- Connects a flat bar, the stem of a robot's take-out hand, to the removable half of a tool changer.
- Datum: the changer's face and its axis.
- Changer: 100 mm across, four M6 threads on a 74 mm circle, in line with the bar's two main directions. Its face is flat and full, so nothing may stand out towards it.
- Bar: 20 × 50 mm in section, centred on the axis, its end 10 mm from the datum. Two M6 threads in that end, 15 mm to each side of the axis along the 50 mm side.
- Load: allow 112 N m of bending, in any direction.
- Every gram counts against the payload.
- Splashes, oil mist. 3,000 a year.

The bar has to be screwed on from the changer's side, and those heads may not stand out. So they are sunk 6.5 mm into the 10 mm disc, which hides a 6 mm head and leaves 3.5 mm under it.

Bending across the bar's thin side is the worst case. The bar then tips over its edge, 10 mm from the screws: 112 / 0.010 = 11.2 kN, or 5.6 kN on each M6.

The four outer screws go in from the bar's side. On their 74 mm circle the heads clear the bar by 7 mm at its narrow ends, so a key reaches all of them with the bar in place.

The disc is 94 mm across, just inside the changer's edge. It is aluminium 6061 for its weight, turned and drilled.

The part in FreeCAD (millimetres):

```python
"""Stem foot. Z is the changer's axis and points to the bar: the changer's face is z = 156, the bar's end z = 166. The bar's 50 mm side lies along Y."""

import math
import FreeCAD as App
import Part
from FreeCAD import Vector

LEAD_IN = 0.8
CLEARANCE = {3: 3.4, 4: 4.5, 5: 5.5, 6: 6.6, 8: 9, 10: 11, 12: 13.5, 16: 17.5}
COUNTERBORE = {3: 6, 4: 8, 5: 9.5, 6: 11, 8: 15, 10: 18, 12: 20, 16: 26}


def circle_of(count, d, start=0):
    angles = [math.radians(start + 360 * k / count) for k in range(count)]
    return [(d / 2 * math.cos(a), d / 2 * math.sin(a)) for a in angles]


STEM_FOOT_Z = 156
STEM_Z = 166
STEM_FOOT_BOLTS = circle_of(4, 74)
STEM_BOLTS = [(0, -15), (0, 15)]
STEM_BOLTS_SINK = 6.5

thickness = STEM_Z - STEM_FOOT_Z
foot = Part.makeCylinder(94 / 2, thickness, Vector(0, 0, STEM_FOOT_Z))
foot = foot.makeChamfer(LEAD_IN, [e for e in foot.Edges if isinstance(e.Curve, Part.Circle)])

holes = [
    Part.makeCylinder(CLEARANCE[6] / 2, thickness + 2, Vector(x, y, STEM_FOOT_Z - 1))
    for x, y in STEM_FOOT_BOLTS + STEM_BOLTS
]
# The stem's screw heads are sunk into the changer's face
holes += [
    Part.makeCylinder(COUNTERBORE[6] / 2, STEM_BOLTS_SINK + 1, Vector(x, y, STEM_FOOT_Z - 1))
    for x, y in STEM_BOLTS
]

result = foot.cut(holes)
Part.show(result)
```
